- Core of a two-cup vacuum gripper: joins valves, ejector and cups. 3 to 7 bar; 1,000 a year.
- Datum: wrist axis at mid-height; x forward, mm. Height up to 28.
- Through it: four M6 bolts, 8 kN each, on a 50 circle at 45°; 6 pin at (25, 0); M4 screws at (9, ±23), (−30, −7.5).
- Flat plate above: air at (−25, −18), wires at (−25.5, 17.5), M3 screws at radius 32, 70° and −57.5°, 3 mm dowels at (−21, 26), (0, −32).
- Plate below: dowels at (−14, 24), (−6, −30).
- Rear face, x = −37.75: 12 mm valve pistons at y = −26 and 2; control block, M2.5 at y = −12 and 26, z = ±7.6; sensor (12, −5.4); housing, M2.5 at (±33, ±8).
- Ejector along y at x = −4: 12.8 diameter, shoulder y = −17, M15 × 1 cap to y = 28, felt and cover beyond.
- Check flap on top, 9 wide.
- G1/8 elbows at ±22.5°, with screens.

Bolts of 8 kN each clamp through this body, so it is milled from aluminium 6061-T6; a plastic would creep.

The height is 25 mm. The 13 mm ejector bore then has 6 mm above it, and the flap's 4 mm deep room still leaves 2 mm.

Long air ways are kept simple. One 3.3 mm cross hole from the plain side feeds both valve bores, and its mouth takes a plug. The cups' vacuum reaches blow-off and sensor through an arc-shaped groove in the top, between two O-ring grooves; the plate above closes it. The wires lie in an open trough, so nothing has to be threaded through.

The vacuum ports sit between bolt and pin holes. With the room behind the screen 7.5 mm wide, 2.6 mm of wall remains to the bolt holes. A G1/4 core hole of 11.8 mm, taken as deep, would leave 0.5 mm.

O-ring bores start with 30° ramps, so the rings aren't cut on entry.

CAD program (CadQuery, mm):

```python
"""Module body. z = 0 is its underside: the datum at mid-height lies at z = 12.5."""

from math import atan2, cos, degrees, dist, radians, sin, sqrt, tan
import cadquery as cq


def polar(r, angle):
    return r * cos(radians(angle)), r * sin(radians(angle))


MODULE_H = 25
MID = MODULE_H / 2
BODY_R, FLANGE_R, BODY_EDGE = 37.5, 37.75, 0.3
BACK = FLANGE_R  # wrist axis to the flat rear face
THREAD = {"M1.6": (1.6, 0.35, 1.25), "M2.5": (2.5, 0.45, 2.05), "M3": (3, 0.5, 2.5), "M4": (4, 0.7, 3.3), "M12x1": (12, 1, 11),
          "M15x1": (15, 1, 14), "G1/8": (9.73, 0.907, 8.8), "G1/4": (13.16, 1.337, 11.8)}
DRILL_POINT = 140
LEAD = 0.3  # lead-in at the mouths of holes
RING_RAMP = 30  # degrees to the axis, where an O-ring enters its bore
RING_GROOVE_W, FACE_SEAT = 2, 1.15  # for cords of 1.5; between two faces that are screwed metal on metal, they are squeezed 23%
WRIST_R = 25
WRIST_HOLE = 6.4
WRIST_PIN_HOLE = 6
WRIST_BOLTS = [polar(WRIST_R, 45 + 90 * k) for k in range(4)]
WRIST_PIN = (WRIST_R, 0)
FLANGE_SCREWS = [polar(32, a) for a in (70, -57.5)]
FLANGE_SCREW_TAP = 7.5
STACK_SCREWS = [(9, 23), (9, -23), (-30, -7.5)]  # from below, through plate and module into the flange plate
STACK_HOLE = 4.5
DOWELS = [(-21, 26), (0, -32)]  # clock the flange plate on the module
PLATE_DOWELS = [(-14, 24), (-6, -30)]  # and the slotted plate under it
DOWEL_SEAT = 2.97
DOWEL_DEPTH = 5
TROUGH_Y, TROUGH_W, TROUGH_DEPTH, TROUGH_END, TROUGH_R = 15, 7, 7.5, -22.5, 2.6  # open to the module's top and rear: the wires are laid in
VENT_X, VENT_END, VENT_W, VENT_D, VENT_V = -32.8, 20.5, 2, 1.5, 6  # groove that lets the pilots' exhaust out of the housing
PORT_TAP, PORT_DEPTH, PORT_ROOM_D, PORT_ROOM_DEPTH = 9.7, 11.2, 7.5, 14.5
INLET_Y = -18
DROP_D = 3
SUPPLY_X, SUPPLY_D, SUPPLY_DEPTH, SUPPLY_SEAT_D = -27, 7, 16, 10.2
CROSS_X = -24.6
CROSS_D = 3.3
CROSS_PLUG_D = 4
CROSS_SEAT = 4.2
VALVES_Y = -12
VALVE_PITCH = 28
VALVE_D = 12
VALVE_DEPTH = 15
SUCTION_Y, BLOW_Y = VALVES_Y - VALVE_PITCH / 2, VALVES_Y + VALVE_PITCH / 2
VALVE_SEAT_D, VALVE_RAMP = 16, 0.3  # seat of the O-ring under the control block; lead-in for the piston's
OUTLET_D, PILOT_AIR_D = 3, 2
THROTTLE_D = 1.2  # blow-off, 100 l/min at 7 bar: keeps the sensor's duct under 300 kPa, where the sensor bears 400
BLOCK_SCREWS = [(y, v) for y in (VALVES_Y, 26) for v in (-7.6, 7.6)]
BLOCK_SCREW_TAP = 4.8
SENSOR_AT, SENSE_D, SENSE_SEAT = (12, -5.4), 2.5, (5, 0.75)
HOUSING_SCREWS = [(y, v) for y in (-33, 33) for v in (-8, 8)]
HOUSING_TAP = 8.4
EJECTOR_X, EJECTOR_Y, EJECTOR_BORE, EJECTOR_L = -4, -17, 13, 38
JET_BORE, JET_END, JET_RAMP = 9, -28.5, 0.5
CAP_L = 7
PLENUM = 4
CAP_TAP = CAP_L + PLENUM + 1.5
SILENCER_Y = EJECTOR_Y + EJECTOR_L + CAP_L + PLENUM
SILENCER_ROOM = (15.6, 17)
SILENCER_R = 3.2
COVER_H = 20
COVER_R = 3.5
COVER_FROM = -18
COVER_TO = 7.8
COVER_FLOOR, FACET_ANGLE, FACET_FLOOR = 34, 54, 33.3  # two flat floors
COVER_SCREW_X = -14.3
COVER_TAP = (5.8, 5.1)
PORT_ANGLE, PORT_FACE, PORT_SPOT_D = 22.5, 36.5, 20
GALLERY_D, GALLERY_END = 5, 7
CHECK_AT, CHECK_D, CHECK_CLAMP, CHECK_TAP = (7, 0), 5.5, 8, 5
CHECK_ROOM_D, CHECK_DEPTH, FLAP_PLAY = 11, 4, 0.3  # the room's walls hold the flap's root to 3 degrees; it laps its seat up to 12
FLAP_W = 9
SUCTION_AT, SUCTION_D, SUCTION_WAY = (-2, 0), 6, 6.5
CHECK_RING_AT, CHECK_RING, DUCT_RING = (3, 3.5), 23, 38  # bores of the O-rings round the flap's room and round the duct
TOP_DUCT_R, TOP_DUCT_W, TOP_DUCT_DEPTH, TOP_DUCT_END = 16.8, 2.5, 2.8, -220  # an arc from the cups' gallery past the blow-off valve to the sensor
GALLERY_DROP, SENSE_DROP, SENSE_DROP_D = polar(TOP_DUCT_R, -PORT_ANGLE), polar(TOP_DUCT_R, TOP_DUCT_END), 2
THROTTLE_AT = (-sqrt(TOP_DUCT_R ** 2 - BLOW_Y ** 2), BLOW_Y)


def turned(points):
    """A half section (radius, z), revolved about z."""
    return cq.Workplane("XZ").polyline(points).close().revolve(360, (0, 0, 0), (0, 1, 0))


def point_of(d):
    return d / 2 / tan(radians(DRILL_POINT / 2))


def drilled(d, depth, flat=False, lead=0):
    """A hole from z = 0 down, with the drill's point unless flat."""
    mouth = [(0, 0), (d / 2 + lead, 0), (d / 2, -lead)] if lead else [(0, 0), (d / 2, 0)]
    return turned([*mouth, (d / 2, -depth), (0, -depth - (0 if flat else point_of(d)))])


def ramp_length(rise):
    return rise / tan(radians(RING_RAMP))


def ring_bore(d, depth, rise):
    """A flat-bottomed bore from z = 0 down, with a ramp for an O-ring."""
    return turned([(0, 0), (d / 2 + rise, 0), (d / 2, -ramp_length(rise)), (d / 2, -depth), (0, -depth)])


def core_depth(size, depth):
    return round(depth + 1.6 * THREAD[size][1], 1)


def tapped(size, depth, floor=None):
    """A blind thread from z = 0 down; with floor, its core hole ends flat there."""
    major, _, core = THREAD[size]
    end = floor or core_depth(size, depth)
    return turned([(0, 0), (major / 2, 0), (major / 2, -depth), (core / 2, -depth), (core / 2, -end), (0, -end - (0 if floor else point_of(core)))])


def up(points, z):
    return [cq.Location((x, y, z)) for x, y in points]


def down(points, z):
    return [cq.Location((x, y, z), (1, 0, 0), 180) for x, y in points]


def rear(points, z=MID, x=-BACK):
    """Places on a face that looks toward -x."""
    return [cq.Plane((x, y, z + v), (0, -1, 0), (-1, 0, 0)).location for y, v in points]


def radial(angle, r, z=MID):
    """A plane that looks away from the wrist axis; its y is up."""
    return cq.Plane((*polar(r, angle), z), (*polar(1, angle + 90), 0), (*polar(1, angle), 0))


def side(x, y, z=MID):
    """A plane that looks toward +y; its y is up."""
    return cq.Plane((x, y, z), (-1, 0, 0), (0, 1, 0))


def dee(r):
    return (cq.Workplane("XY").moveTo(0, r).lineTo(-BACK, r).lineTo(-BACK, -r).lineTo(0, -r)
            .threePointArc((r, 0), (0, r)).close())


def rounded(width, height, r):
    return cq.Sketch().rect(width, height).vertices().fillet(r)


def duct(a, b, width, depth):
    """A slot in the top face, from a to b."""
    return (cq.Workplane("XY", origin=((a[0] + b[0]) / 2, (a[1] + b[1]) / 2, MODULE_H))
            .slot2D(dist(a, b) + width, width, degrees(atan2(b[1] - a[1], b[0] - a[0])))
            .extrude(-depth))


def top_duct():
    inner, outer = TOP_DUCT_R - TOP_DUCT_W / 2, TOP_DUCT_R + TOP_DUCT_W / 2
    start, end = TOP_DUCT_END, -PORT_ANGLE
    middle = (start + end) / 2
    return (cq.Workplane("XY", origin=(0, 0, MODULE_H))
            .moveTo(*polar(outer, start))
            .threePointArc(polar(outer, middle), polar(outer, end))
            .tangentArcPoint(polar(inner, end), relative=False)
            .threePointArc(polar(inner, middle), polar(inner, start))
            .tangentArcPoint(polar(outer, start), relative=False)
            .close().extrude(-TOP_DUCT_DEPTH))


def check_room():
    """A nest for the flap's root, room round its head, and the way to the ejector."""
    head = cq.Workplane("XY", origin=(*CHECK_AT, MODULE_H)).circle(CHECK_ROOM_D / 2).extrude(-CHECK_DEPTH)
    return (head.union(duct(CHECK_AT, (CHECK_AT[0], CHECK_CLAMP), FLAP_W + FLAP_PLAY, CHECK_DEPTH))
            .union(duct(CHECK_AT, SUCTION_AT, SUCTION_WAY, CHECK_DEPTH)))


def wire_trough():
    length = BACK + TROUGH_END + TROUGH_W
    return (cq.Workplane("XY", origin=(TROUGH_END - length / 2, TROUGH_Y, MODULE_H))
            .placeSketch(rounded(length, TROUGH_W, TROUGH_R)).extrude(-TROUGH_DEPTH))


def cover_seats():
    """The two floors of the exhaust cover's pocket, each with its outline; both run out into the air where they meet."""
    return [cq.Workplane(plane).center((start + end) / 2, 0)
            .placeSketch(rounded(end - start, COVER_H, COVER_R)).extrude(10)
            for plane, start, end in ((side(0, COVER_FLOOR), -24, -COVER_FROM), (radial(FACET_ANGLE, FACET_FLOOR), -COVER_TO, 24))]


floor = MODULE_H - CHECK_DEPTH
ports = [radial(a, PORT_FACE).location for a in (PORT_ANGLE, -PORT_ANGLE)]
body = dee(BODY_R).extrude(MODULE_H).faces("|Z").edges().chamfer(BODY_EDGE)

# top face: O-ring grooves, flap room, duct, wire trough and vent groove
for centre, ring in ((CHECK_RING_AT, CHECK_RING), ((0, 0), DUCT_RING)):
    body = body.cut(cq.Workplane("XY", origin=(*centre, MODULE_H))
                    .circle(ring / 2 + RING_GROOVE_W).circle(ring / 2).extrude(-FACE_SEAT))
body = (body.cut(check_room()).cut(top_duct()).cut(wire_trough())
        .cut(duct((VENT_X, VENT_END), (VENT_X, BODY_R + VENT_W), VENT_W, VENT_W)))

# exhaust side
for seat in cover_seats():
    body = body.cut(seat)
body = body.cut(cq.Workplane(side(EJECTOR_X, SILENCER_Y)).placeSketch(rounded(*SILENCER_ROOM, SILENCER_R)).extrude(10))

bore = [side(EJECTOR_X, SILENCER_Y).location]
valves = rear([(SUCTION_Y, 0), (BLOW_Y, 0)])
cross = [radial(-90, BODY_R).location * cq.Location((CROSS_X, 0, 0))]
cap_core = core_depth("M15x1", CAP_TAP)
for places, tool in (
        # through the stack
        (up(WRIST_BOLTS, MODULE_H), drilled(WRIST_HOLE, MODULE_H)),
        (up([WRIST_PIN], MODULE_H), drilled(WRIST_PIN_HOLE, MODULE_H)),
        (up(STACK_SCREWS, MODULE_H), drilled(STACK_HOLE, MODULE_H)),
        (up(FLANGE_SCREWS, MODULE_H), tapped("M3", FLANGE_SCREW_TAP)),
        (up(DOWELS, MODULE_H) + down(PLATE_DOWELS, 0), drilled(DOWEL_SEAT, DOWEL_DEPTH, lead=LEAD)),
        # supply and valves
        (up([(SUPPLY_X, INLET_Y)], MODULE_H), drilled(SUPPLY_D, SUPPLY_DEPTH)),
        (up([(SUPPLY_X, INLET_Y)], MODULE_H) + rear([(VALVES_Y, 0)]), drilled(SUPPLY_SEAT_D, FACE_SEAT, flat=True)),
        (cross, drilled(CROSS_D, BODY_R + BLOW_Y)),
        (cross, drilled(CROSS_PLUG_D, CROSS_SEAT, flat=True, lead=LEAD)),
        (valves, drilled(VALVE_SEAT_D, FACE_SEAT, flat=True)),
        ([p * cq.Location((0, 0, -FACE_SEAT)) for p in valves], ring_bore(VALVE_D, VALVE_DEPTH - FACE_SEAT, VALVE_RAMP)),
        (valves[:1], drilled(OUTLET_D, BACK + EJECTOR_X - 3)),
        (valves[1:], drilled(OUTLET_D, BACK + THROTTLE_AT[0] + 1)),
        (rear([(VALVES_Y, 0)]), drilled(PILOT_AIR_D, BACK + CROSS_X)),
        (rear([SENSOR_AT]), drilled(SENSE_D, BACK + SENSE_DROP[0] + 1)),
        (rear([SENSOR_AT]), drilled(*SENSE_SEAT, flat=True)),
        (rear(BLOCK_SCREWS), tapped("M2.5", BLOCK_SCREW_TAP)),
        (rear(HOUSING_SCREWS), tapped("M2.5", HOUSING_TAP)),
        (up([(VENT_X, VENT_END)], MODULE_H), drilled(VENT_D, MID - VENT_V)),
        (rear([(VENT_END, VENT_V)]), drilled(VENT_W, BACK + VENT_X + 1)),
        # ejector bore and cover screws
        (bore, tapped("M15x1", CAP_TAP)),
        ([side(EJECTOR_X, SILENCER_Y - cap_core).location], ring_bore(EJECTOR_BORE, SILENCER_Y - cap_core - EJECTOR_Y, (THREAD["M15x1"][2] - EJECTOR_BORE) / 2)),
        ([side(EJECTOR_X, EJECTOR_Y).location], ring_bore(JET_BORE, EJECTOR_Y - JET_END, JET_RAMP)),
        ([side(COVER_SCREW_X, COVER_FLOOR).location], tapped("M2.5", COVER_TAP[0])),
        ([radial(FACET_ANGLE, FACET_FLOOR).location], tapped("M2.5", COVER_TAP[1])),
        # vacuum side
        (up([SUCTION_AT], floor), drilled(SUCTION_D, floor - MID - 3)),
        (up([CHECK_AT], floor), drilled(CHECK_D, floor - MID + 3)),
        (up([(CHECK_AT[0], CHECK_CLAMP)], floor), tapped("M2.5", CHECK_TAP)),
        (up([GALLERY_DROP], MODULE_H), drilled(DROP_D, MID - 1)),
        (up([THROTTLE_AT], MODULE_H), drilled(THROTTLE_D, MID)),
        (up([SENSE_DROP], MODULE_H), drilled(SENSE_DROP_D, MID - SENSOR_AT[1] + 1)),
        ([p * cq.Location((0, 0, 3)) for p in ports], drilled(PORT_SPOT_D, 3, flat=True)),
        (ports, tapped("G1/8", PORT_TAP, PORT_DEPTH)),
        (ports, drilled(PORT_ROOM_D, PORT_ROOM_DEPTH)),
        (ports, drilled(GALLERY_D, PORT_FACE - GALLERY_END))):
    for place in places:
        body = body.cut(cq.Workplane(obj=tool.val().moved(place)))

result = body
```
